This part turns with the last joint of a surgical arm and gives it a standard tool face: ISO 9409-1-50-7-M6, with a 63 spigot, a 31.5 pilot recess, seven M6 and one 6 H7 hole on a 50 circle, spigot and recess each 6 deep.

Measure toward the tool from z = 0, which lies 0.5 beyond the wrist's end. The wrist is 90 across there. The drive's output flange is 84.9 across with its face at z = 20. It has six 3.4 holes on a 79 circle and a 3 mm dowel on the same circle, midway between two of them. A circuit board, 38 across, needs 3 mm of free height in front of that face. A lip seal, 85 outside, sits from z = 3.5 to 8.5.

Keep the tool face within z = 35. The joint can load it with 64 N m, and the tool weighs up to 7 kg. It is splashed in use. Make 60 a year.

Everything here is round about one axis, so it is turned from 7075-T6, bored blind from both ends and then drilled. The strong alloy suits M6 threads that see many tool changes.

One 85 bore takes the drive's flange and the seal, so the two are in line. Its floor at z = 20 takes the drive's six M3 threads and the dowel. At 64 N m those screws share 64 / 0.0395 = 1,620 N.

The tool face is at z = 31, which leaves 11 mm of metal for the M6 threads. In the middle, a well 41 across and 3.5 deep clears the circuit board. Between it and the pilot recess a 1.5 mm wall stays closed, so liquid in the recess can't drip onto the board. The M6 holes and the 6 H7 hole run through to the drive's face, so unused ones need plugs, which aren't drawn. The six M3 holes and the drive's dowel hole break out too, through the 5 mm shoulder round the spigot, and left unsealed they would let splashes creep along them into the drive. So the M3 screws are set in thread lock that fills their threads all round and seals as well as holds, and the dowel in retaining compound, with the open end of its hole filled with silicone. All three are renewed whenever the flange has been off. The body is 90 across like the wrist, with a slightly sunk 88.5 ring next to the joint.

The part in build123d (millimetres):

```python
"""Tool flange."""

import math
from types import SimpleNamespace
from build123d import *

FLANGE_L = 31
SEAM = 0.5  # each link stops this short of a seam
A7_DEPTH = 20
TOOL_FACE = SimpleNamespace(outer=90, d=63, pcd=50, pilot=31.5, pin=6, rise=6, recess=6, edge=2.5)  # ISO 9409-1-50-7-M6
FLANGE_NECK = (88.5, 6.5)  # the sunk ring next to A7's seam: diameter, and where it ends
THREADS = {2: (3.8, 2, 1.5, 2.4, 4.2, .4), 2.5: (4.5, 2.5, 2, 2.9, 5, .45), 3: (5.5, 3, 2.5, 3.4, 5.8, .5), 4: (7, 4, 3, 4.5, 7.5, .7), 5: (8.5, 5, 4, 5.5, 9.5, .8),
           6: (10, 6, 5, 6.6, 11, 1), 8: (13, 8, 6, 9, 14, 1.25), 10: (16, 10, 8, 11, 17, 1.5), 12: (18, 12, 10, 13.5, 20, 1.75), 16: (24, 16, 14, 17.5, 26, 2)}


def joint_sizes(**sizes):
    """The sizes of one drive, with its levels. The output face is z = 0 and the motor lies below."""
    s = SimpleNamespace(**sizes)
    s.z_clamp = -s.flange_t - s.gap
    s.z_race = s.z_clamp - s.clamp_t
    s.z_front = s.z_race - s.pilot - 0.15  # the clamp ring presses on the bearing, clear of the housing
    s.z_seat = s.z_race - s.race_w
    s.z_split = s.z_race - s.spigot
    s.z_rim = s.z_seat - s.lip
    s.z_cup = s.z_rim - 1
    s.z_ring = s.z_cup - s.cup_l
    s.z_wave = s.z_ring - s.ring_w
    s.z_back = s.z_wave + 2.5
    s.z_wall = s.z_wave - 0.5
    s.z_mount = s.z_wall - 1 - s.ball_w
    s.z_web = s.z_mount - s.web
    s.z_stack = s.z_mount - 1 - s.coil
    s.z_tail = s.z_stack - s.stack - s.coil - 1
    s.z_end = s.z_tail - s.plug
    s.z_brake = s.z_end - s.seat_t
    s.z_ball = s.z_brake + 1 + s.spring[3]
    s.z_rear = s.z_brake - s.brake_l
    s.z_steady = s.z_rear + 2.5
    s.z_board = s.z_rear - STANDOFF
    s.lug_h, s.lug_r = s.gap - 0.5, (s.clamp[2] - THREADS[s.clamp[0]][0]) / 2 - 0.4  # the stop lugs pass inside the clamp ring's screws
    return s


STANDOFF = 6
AUX_RECESS = (41, 3.5)
SMALL = joint_sizes(
    size=20, web=4, flange_d=85, flange_t=4, gap=3, clamp_t=3, pilot=1, housing_d=72, z_seal=-11.5, seal_w=5, z_radial=None, z_aux=-2,
    race=(40, 47.5, 56), race_w=8, spigot=5, lip=2.5, hub_d=45, relief_d=48.5, relief_l=2.5, cup_room=53, window=(12, 14.5), spoke=4, foil=(11, 14),
    cup_d=50.8, cup_l=8, boss=(13, 26, 2.5), ring_d=70, ring_w=6, ball=(20, 27), ball_w=4, ball_name=6704, key=6, shaft_bore=12,
    gear={160: "short cup, 34 N m on average, 64 at the peak"},
    tail=(19.5, 18, 17.5), tube=(11, 8, 10, 9.4), steady=(15, 4, 6700),
    stator=(50, 35, 26), stack=8, coil=4, rim=1.6, can_d=58, plug=1.5, seat_t=2, brake_l=9, wire=1.1, lead=5, notch=(8, 31.5),
    finger=20, stops=(179, 124), spring=(23.4, 26.8, 0.4, 0.7, 0.4), o_ring=(1, 1.4, -22.6), dowel=(3, 6, 2.4), clip=(24, 105),
    out=(3, 8, 79, 6, 0), clamp=(2, 8, 67, 12, 15), sensor=(3, 14, 34.5, 6, 0), cup=(3, 8, 19, 6, 30), ring=(3, 14, 62, 12, 15), wave=(2, 6, 16, 4, 0),
    motor=None, mount=(3, 8, 66, 6, 0), brake=(2, 10, 54, 3, 0), sensor_sink=6, brake_sink=5, radial=None,
    grams=dict(race=(35, 26), gear=(70, 18, 45), motor=(40, 43, 32), ball=(3.5, 2.5), steady=(1.1, 0.8), brake=(95, 10), seal=4), torque=(0.25, 0.4, 5.5), preload=70)
FLIP = Rot(180, 0, 0)


def polar(r, angle, z=0):
    return r * math.cos(math.radians(angle)), r * math.sin(math.radians(angle)), z


def circle_of(screws, z=0):
    """The places of a circle of screws."""
    _, _, pcd, count, first = screws
    return [Pos(*polar(pcd / 2, first + k * 360 / count, z)) for k in range(count)]


def broken(points):
    """An outline whose corners (a, b, chamfer) are cut off."""
    out = []
    for k, p in enumerate(points):
        if len(p) == 2:
            out.append(p)
            continue
        for q in (points[k - 1], points[(k + 1) % len(points)]):
            t = p[2] / math.dist(p[:2], q[:2])
            out.append((p[0] + (q[0] - p[0]) * t, p[1] + (q[1] - p[1]) * t))
    return out


def half_section(points):
    """The sketch of a round piece's half section, from its corners (r, z)."""
    return Face(Wire.make_polygon([(r, 0, z) for r, z in broken(points)]))


def holes(kind, d, depth, places, sink=0, thread=None):
    """Holes that run down from their places. kind: tap (d: the thread), clear (for that screw; sink: its counterbore), drill, flat, ream, countersunk,
    or cone (the seat of a cone point)."""
    return SimpleNamespace(kind=kind, d=d, depth=depth, places=list(places), sink=sink, thread=thread)


def cone_pilot(h):
    return round(0.3 * h.d, 1)


def bores(*sets):
    """What those sets of holes take away."""
    out = []
    for h in sets:
        r = (THREADS[h.d][3] if h.kind in ("clear", "countersunk") else h.d) / 2
        side = [(r, -h.depth), (r, 0.5)]
        if h.thread:
            core = r - THREADS[h.d][5] / 2
            side = [(core, -h.depth), (core, -h.thread), (r, -h.thread), (r, 0.5)]
        if h.sink:
            side = [(r, -h.depth), (r, -h.sink), (THREADS[h.d][4] / 2, -h.sink), (THREADS[h.d][4] / 2, 0.5)]
        if h.kind == "countersunk":
            side = [(r, -h.depth), (r, r - 1.12 * h.d), (1.12 * h.d + 0.5, 0.5)]
        if h.kind == "cone":
            side = [(cone_pilot(h) / 2, -h.depth), (cone_pilot(h) / 2, cone_pilot(h) / 2 - r), (r + 0.5, 0.5)]
        point = side[0][0] * {"tap": 0.36, "drill": 0.36, "ream": 0.36, "cone": 0.6}.get(h.kind, 0)
        tool = Solid.revolve(half_section([(0, -h.depth - point), *side, (0, 0.5)]), 360, Axis.Z)
        out += [place * tool for place in h.places]
    return out


def turned(section, *sets):
    """A round piece from its half section, with its holes."""
    with BuildPart() as piece:
        revolve(half_section(section), Axis.Z)
        if sets:
            add(bores(*sets), mode=Mode.SUBTRACT)
    return piece.part


def flange_dowel(s, z=0):
    """The dowel that clocks an output flange stands between two of its screws."""
    _, _, pcd, count, first = s.out
    return Pos(*polar(pcd / 2, first - 180 / count, z))


TOOL_THREADS = circle_of((6, 0, TOOL_FACE.pcd, 8, 0), FLANGE_L)
TOOL_FLANGE = [(SMALL.flange_d / 2, SEAM, 0.4), (FLANGE_NECK[0] / 2, SEAM, 0.3), (FLANGE_NECK[0] / 2, FLANGE_NECK[1]), (TOOL_FACE.outer / 2, FLANGE_NECK[1], 0.3),
               (TOOL_FACE.outer / 2, FLANGE_L - TOOL_FACE.rise, TOOL_FACE.edge), (TOOL_FACE.d / 2, FLANGE_L - TOOL_FACE.rise),
               (TOOL_FACE.d / 2, FLANGE_L, 0.4), (TOOL_FACE.pilot / 2, FLANGE_L, 0.4), (TOOL_FACE.pilot / 2, FLANGE_L - TOOL_FACE.recess), (0, FLANGE_L - TOOL_FACE.recess),
               (0, A7_DEPTH + AUX_RECESS[1]), (AUX_RECESS[0] / 2, A7_DEPTH + AUX_RECESS[1]), (AUX_RECESS[0] / 2, A7_DEPTH), (SMALL.flange_d / 2, A7_DEPTH)]
SHOULDER_T = FLANGE_L - TOOL_FACE.rise - A7_DEPTH  # the drive's screw and dowel holes run through it, and are sealed at assembly
TOOL_FLANGE_HOLES = [holes("tap", SMALL.out[0], SHOULDER_T + 1, [p * FLIP for p in circle_of(SMALL.out, A7_DEPTH)]),
                     holes("ream", SMALL.dowel[0], SHOULDER_T + 1, [flange_dowel(SMALL, A7_DEPTH) * FLIP]),
                     holes("tap", 6, FLANGE_L - A7_DEPTH + 1, TOOL_THREADS[1:]), holes("ream", TOOL_FACE.pin, FLANGE_L - A7_DEPTH + 1, TOOL_THREADS[:1])]

result = turned(TOOL_FLANGE, *TOOL_FLANGE_HOLES)
```
